Exhaust air from the scrubber's blower carries fine dust and moisture. It enters a canister from the side, passes inward through a filter cartridge, and leaves through the canister's floor. You design the canister's wall.

- The cartridge stands in the middle, 110 mm in diameter.
- The floor plate and the top flange are 183 mm apart, and both are joined to the wall.
- The flange's opening is 134 mm. Lid screws come through it on a 154 mm circle and reach just below it; they are M4.
- The inlet is a 30 mm tube with a 27 mm bore, set square into the wall, its axis 101 mm above the floor plate.

Air must reach the cartridge all round. Pressure inside stays under 14 kPa. No dust may leak out. We build 300 a year.

A round wall suits a round cartridge and takes pressure without bulging. I set it at 140 mm outside. That leaves 13.5 mm all round the cartridge, about 5,200 mm² of passage, nine times the inlet's bore, so the air spreads before it enters the filter. Outside, the lid screws pass with 5 mm to spare.

At 14 kPa the wall sees less than 1 MPa. I choose 1.5 mm for welding and handling, not for strength. Stainless 304 stands the damp air without paint that could flake into the filter.

The laser cuts a flat blank with the inlet hole already in it. The blank is rolled and its one seam is welded closed. The hole is 30.4 mm, a close fit for the tube, so that the weld can seal all round.

CAD program (build123d, mm):

```python
"""Dust shell."""

from functools import cache
from build123d import *

CUT = Mode.SUBTRACT
LOW = (Align.CENTER, Align.CENTER, Align.MIN)
UP = (0, 0, 1)
RIGHT = (1, 0, 0)
TUBE = 30
BEARER_Z = 635
BEARER_TOP = BEARER_Z + TUBE / 2
SHELF_T = 6
AIR_Z = (760, 866)
SHELF_TOP = BEARER_TOP + SHELF_T
DUST_D = 140
DUST_H = 190
SPIGOT_D = 30


def on(point, normal=UP, x_dir=None):
    """A place whose z axis is the normal."""
    return Location(Plane(origin=point, z_dir=normal, x_dir=x_dir) if x_dir else Plane(origin=point, z_dir=normal))


def rod(diameter, z0, z1, at=((0, 0),), mode=Mode.ADD):
    with Locations(*((x, y, z0) for x, y in at)):
        Cylinder(diameter / 2, z1 - z0, align=LOW, mode=mode)


def bore(diameter, places, depth, mode=CUT):
    """Holes that enter at each place, against its z axis."""
    with Locations(*places):
        Cylinder(diameter / 2, depth, align=(Align.CENTER, Align.CENTER, Align.MAX), mode=mode)


@cache
def tube(diameter, inner, length):
    with BuildPart() as piece:
        rod(diameter, 0, length)
        if inner:
            rod(inner, 0, length, mode=CUT)
    return piece.part


DUST_SHELL = (1.5, 3, DUST_H - 4)  # wall, from and to

wall, z0, z1 = DUST_SHELL
with BuildPart() as shell:
    add(tube(DUST_D, DUST_D - 2 * wall, z1 - z0))
    bore(SPIGOT_D + 0.4, [on((DUST_D / 2, 0, AIR_Z[0] - SHELF_TOP - z0), RIGHT)], 10)

result = shell.part
```
